A pipe wrench needs its movable upper jaw, 20,000 a year, to grip pipe of 21.3 to 48.3 mm against a fixed row of teeth and to reach into 25 mm of bare pipe between fittings. Its shank slides without turning in a frame passage 22.5 by 13 mm and 53 mm long, and is drawn by a captive nut, 19 mm long, with a right-hand trapezoidal thread of 5 mm pitch, 19 mm bore and 22.5 mm outer diameter, whose upper end lies 20.5 mm below the passage's top; from that top, on the shank's axis, the fixed teeth begin 11.5 mm up and 28 mm forward and run 27 mm further forward. The worst load is 13.4 kN at the middle of the teeth, 41.5 mm forward of the axis and leaning 26° forward from it, which bends the shank by 310 N m at the passage's top; grit and water are normal.

Bending decides the shank. It is 22 × 12 mm, and inside the thread about 515 mm³ remain: 310 N m gives 600 MPa, plus 60 from the pull. I drop forge it in 42CrMo4 and harden it to 46 HRC, which yields near 1,350 MPa.

The shank is turned and threaded on its two narrow edges only, with roots rounded to 0.8 mm because it bends across them. The thread runs out on the flat faces, so the first groove has no blunt end in the loaded edges. At 113 mm long, the shank still fills the nut and reaches almost to the foot of the passage with the jaws 49 mm apart.

The head is 20 mm thick, to enter the 25 mm gap, and 20 mm high. Ten raked teeth are milled at 3 mm pitch, with a 3 mm relief behind them. A 2 mm panel in each face of the shank saves weight; it starts 40 mm below the teeth, clear of the greatest bending.

The model, in CadQuery:

```python
"""Hook jaw. The origin lies on the shank's axis, in the plane of the tooth tips; X runs down the shank, and the head reaches toward -Y."""

from math import asin, atan2, cos, degrees, radians, sin, tan
import cadquery as cq

FORGE_DRAFT, FORGE_EDGE, FORGE_FILLET = 5, 1.5, 3
FORGE_STOCK = 1.5  # left on what is cut afterwards
PANEL_DRAFT = 20
BAR_T = 12  # the shank's thickness
JAW_T, JAW_RAMP = 20, 4.5  # a jaw's thickness, and the length in which the bar swells to it
TOOTH_COUNT, TOOTH_PITCH, TOOTH_ANGLE = 10, 3, 76
TOOTH_FACE = 20  # lean of the biting flank
TOOTH_DEPTH = TOOTH_PITCH / (tan(radians(TOOTH_FACE)) + tan(radians(TOOTH_ANGLE - TOOTH_FACE)))
TOOTH_ROOT = TOOTH_DEPTH * tan(radians(TOOTH_FACE))
TOOTH_ROW = (TOOTH_COUNT - 1) * TOOTH_PITCH
HANDLE_END = 262
HEEL_TIP = (-23, -8)
THREAD_D, THREAD_PITCH, THREAD_DEPTH, THREAD_ANGLE = 22, 5, 2, 30
HOOK_FLAT = 2.3
HOOK_ROOT_R = 0.8  # the hook's groove is rounded, as the shank is bent across it
HOOK_Y = 20  # the shank's axis, in the same measure as HEEL_TIP, where the fixed teeth begin: 28 forward of the axis
HOOK_L, HOOK_BLANK_W = 113, 24  # the shank's length, and its width as forged
HOOK_NECK, HOOK_LEAD_OUT = 11, (5, 4)  # where the turning ends, and its cone, along and out
THREAD_END = 31.2  # the groove runs out on a flat of the shank
HEAD_H, HEAD_REACH, HEAD_NOSE, HEAD_NOSE_R = 20, 57, 6, 5
THROAT, THROAT_RUN = 3, 8  # the relief behind the teeth, its depth and the length of its slope
PANEL_FROM, PANEL_TO, PANEL_W, PANEL_DEPTH, PANEL_R = 40, HOOK_L - 5, 10.5, 2, 1.5  # it begins below the greatest bending
HOOK_CHAMFER = 1
CENTRE_D, CENTRE_ANGLE, CENTRE_PILOT, CENTRE_DEPTH = 3.35, 60, 1.6, 4  # centre hole, DIN 332 A
HOOK_FACE = cq.Plane(origin=(0, HEEL_TIP[1] - HOOK_Y - TOOTH_ROW, 0), xDir=(0, 1, 0), normal=(0, 0, -1))


def over_face(ramp):
    """All that lies over a forging's face: the jaw's, a ramp that starts at x = ramp, and the bar's."""
    return (
        cq.Workplane("XZ")
        .polyline([(-HEAD_REACH, JAW_T), (-HEAD_REACH, JAW_T / 2), (ramp, JAW_T / 2), (ramp + JAW_RAMP, BAR_T / 2),
                   (HANDLE_END, BAR_T / 2), (HANDLE_END, JAW_T)])
        .close()
        .extrude(HANDLE_END, both=True)
        .edges("|Y")
        .fillet(FORGE_FILLET)
    )


def tooth_gaps(face):
    """All that lies over a row of raked teeth."""
    tips = [k * TOOTH_PITCH for k in range(-1, TOOTH_COUNT + 1)]
    zigzag = [p for u in tips[:-1] for p in ((u, 0), (u + TOOTH_ROOT, -TOOTH_DEPTH))]
    return (
        cq.Workplane(face)
        .polyline(zigzag + [(tips[-1], 0), (tips[-1], 2 * FORGE_STOCK), (tips[0], 2 * FORGE_STOCK)])
        .close()
        .extrude(JAW_T, both=True)
    )


def thread_groove(floor_r, mouth_r, flat, start, end, root_r):
    """The turns of a trapezoidal groove about X, which begins over the axis at x = start."""
    mouth = flat / 2 + abs(mouth_r - floor_r) * tan(radians(THREAD_ANGLE / 2))
    section = (
        cq.Sketch()
        .polygon([(floor_r, -flat / 2), (mouth_r, -mouth), (mouth_r, mouth), (floor_r, flat / 2), (floor_r, -flat / 2)])
        .vertices("<X")
        .fillet(root_r)
    )
    helix = cq.Workplane(obj=cq.Wire.makeHelix(THREAD_PITCH, THREAD_PITCH, floor_r))
    turn = cq.Workplane("XZ").placeSketch(section).sweep(helix, isFrenet=True).val()
    return [turn.moved(cq.Plane(origin=(start + k * THREAD_PITCH, 0, 0), xDir=(0, 0, 1), normal=(1, 0, 0)).location)
            for k in range(int((end - start) / THREAD_PITCH) + 1)]


def hook_outline(z):
    """The drafted outline of the forging at height z."""
    back, tail, row_end = HOOK_BLANK_W / 2, HOOK_L + FORGE_STOCK, HOOK_FACE.origin.y + TOOTH_ROW
    inset = z * tan(radians(FORGE_DRAFT))
    r = FORGE_FILLET

    crown_y = back - HEAD_H
    drop, width = HEAD_REACH + crown_y, HEAD_H - HEAD_NOSE
    brow_r = (width**2 + drop**2) / (2 * width)
    brow_x = brow_r - HEAD_H
    brow_turn = asin((drop - HEAD_NOSE_R) / (brow_r - HEAD_NOSE_R))
    nose_x = brow_x - (brow_r - HEAD_NOSE_R) * cos(brow_turn)
    nose = 180 + degrees(brow_turn)
    slope = atan2(FORGE_STOCK + THROAT, THROAT_RUN)
    ease, lean = r * tan(slope / 2), degrees(slope)

    # runs of arcs: centre, radius (negative in a hollow), and the outward normal's angle at both ends
    runs = [
        [((0, crown_y), HEAD_H, 90, 180),
         ((brow_x, crown_y), brow_r, 180, nose),
         ((nose_x, HEAD_NOSE_R - HEAD_REACH), HEAD_NOSE_R, nose, 270)],
        [((FORGE_STOCK - r, r - HEAD_REACH), r, 270, 360)],
        [((FORGE_STOCK - r, row_end - ease), r, 0, lean)],
        [((r - THROAT, row_end + THROAT_RUN + ease), -r, lean, 0)],
        [((r - THROAT, -back - r), -r, 0, -90)],
    ]

    def at(centre, radius, angle):
        a = radians(angle)
        return centre[0] + (radius - inset) * cos(a), centre[1] + (radius - inset) * sin(a)

    outline = cq.Workplane("XY", origin=(0, 0, z)).moveTo(tail - inset, back - inset)
    for run in runs:
        centre, radius, first, _ = run[0]
        outline = outline.lineTo(*at(centre, radius, first))
        for centre, radius, first, last in run:
            outline = outline.threePointArc(at(centre, radius, (first + last) / 2), at(centre, radius, last))
    return outline.lineTo(tail - inset, inset - back).close().val()


def hook_forging():
    blank = cq.Solid.makeLoft([hook_outline(0), hook_outline(JAW_T / 2 + 1)], True)
    half = cq.Workplane(obj=blank).cut(over_face(FORGE_FILLET))
    # the upper edges of the drafted sides
    half = (
        half.faces().filter(lambda f: f.BoundingBox().zmin < 0.01)
        .edges().filter(lambda e: e.BoundingBox().zmin > 0.01)
        .fillet(FORGE_EDGE)
    )
    panel = (
        cq.Workplane("XY", origin=((PANEL_FROM + PANEL_TO) / 2, 0, BAR_T / 2))
        .placeSketch(cq.Sketch().rect(PANEL_TO - PANEL_FROM, PANEL_W).vertices().fillet(PANEL_R))
        .extrude(-PANEL_DEPTH, taper=PANEL_DRAFT)
    )
    half = half.cut(panel)
    return half.union(half.mirror("XY"))


r, beyond = THREAD_D / 2, HOOK_L + 2 * FORGE_STOCK
along, out = HOOK_LEAD_OUT
cone = (CENTRE_D - CENTRE_PILOT) / 2 / tan(radians(CENTRE_ANGLE / 2))

# the shank is turned, faced and centred
turning = (
    cq.Workplane("XY")
    .polyline([(HOOK_NECK - along, r + out), (HOOK_NECK, r), (HOOK_L - HOOK_CHAMFER, r), (HOOK_L, r - HOOK_CHAMFER),
               (HOOK_L, CENTRE_D / 2), (HOOK_L - cone, CENTRE_PILOT / 2), (HOOK_L - CENTRE_DEPTH, CENTRE_PILOT / 2),
               (HOOK_L - CENTRE_DEPTH, 0), (beyond, 0), (beyond, r + out)])
    .close()
    .revolve(360, (0, 0, 0), (1, 0, 0))
)

hook = hook_forging().cut(tooth_gaps(HOOK_FACE)).cut(turning)
for turn in thread_groove(r - THREAD_DEPTH, r + 0.5, HOOK_FLAT, THREAD_END, HOOK_L, HOOK_ROOT_R):
    hook = hook.cut(cq.Workplane(obj=turn))

result = hook
```
